- Keeps 40 conical tubes upright in a rack. Each tube is 30 mm across; its weight rests on a base below.
- Tubes: 5 × 8, at 36 mm across and 32 mm along, about the rack's middle (0, 0).
- Two levels to a rack, one shape for both; 120 a year.
- Spacer posts, 15 mm across, at x = ±54, y = −96, 0 and 96, stand under each level and between the two. M5 × 100 cap screws go down through them and must reach 10 mm into the base, whose top is 95 mm below the upper level's top.
- Four 12 mm posts on the upper level, at x = ±54, y = ±64, carry a lid of 0.7 kg and a needle's push of up to 92 N. M4 screws hold them from below.
- Room: 192 × 300 mm.
- DMF spills; wiped daily.

Polypropylene bears DMF and routes cleanly, and the piece needs nothing but an outline and vertical holes. I take plate of 8 mm, 184 × 264 mm, with 6 mm corners.

The tube holes are 30.5 mm, so a tube drops in with 0.25 mm all round. At 32 mm pitch this leaves webs of only 1.5 mm along the rack. They carry no weight, and across the rack the webs are 5.5 mm. The rim is 4.75 mm at its narrowest.

All posts stand midway between four tubes, where the plate has most material. The screw heads are sunk 5 mm. That puts the end of a 100 mm screw 10 mm into the base; on the surface it would reach only 5 mm. Under each head 3 mm of plate remain, backed by a post. The counterbore is 9.5 mm across, so on the lower level a 15 mm post still stands on solid plate round it.

The lid posts' screws pass through 4.5 mm holes. On the lower level these stay empty.

CAD program (CadQuery, mm):

```python
"""Rack tier."""

import cadquery as cq

SIDES = (-1, 1)
CLEAR = {2: 2.4, 3: 3.4, 4: 4.5, 5: 5.5}
CAP_HEAD = {2: 3.8, 3: 5.5, 4: 7, 5: 8.5}
RACK_W = 184
RACK_L = 264
TUBE_PITCH = 36
ROW_PITCH = 32
TUBE_GRID = (5, 8)
TUBE_HOLE = 30.5
TIER_T = 8
TIER_SEAT = 5
RACK_POSTS = [(s * 1.5 * TUBE_PITCH, k * 3 * ROW_PITCH) for s in SIDES for k in (-1, 0, 1)]
LID_POSTS = [(s * 1.5 * TUBE_PITCH, t * 2 * ROW_PITCH) for s in SIDES for t in SIDES]  # they carry and locate the lid, however many tubes stand under it

tier = (
    cq.Workplane("XY")
    .box(RACK_W, RACK_L, TIER_T, centered=(True, True, False))
    .edges("|Z")
    .fillet(6)
    .faces(">Z")
    .workplane(origin=(0, 0, TIER_T))
    .rarray(TUBE_PITCH, ROW_PITCH, *TUBE_GRID)
    .hole(TUBE_HOLE)
    .faces(">Z")
    .workplane(origin=(0, 0, TIER_T))
    .pushPoints(RACK_POSTS)
    .cboreHole(CLEAR[5], CAP_HEAD[5] + 1, TIER_SEAT)
    .faces(">Z")
    .workplane(origin=(0, 0, TIER_T))
    .pushPoints(LID_POSTS)
    .hole(CLEAR[4])
)

result = tier
```
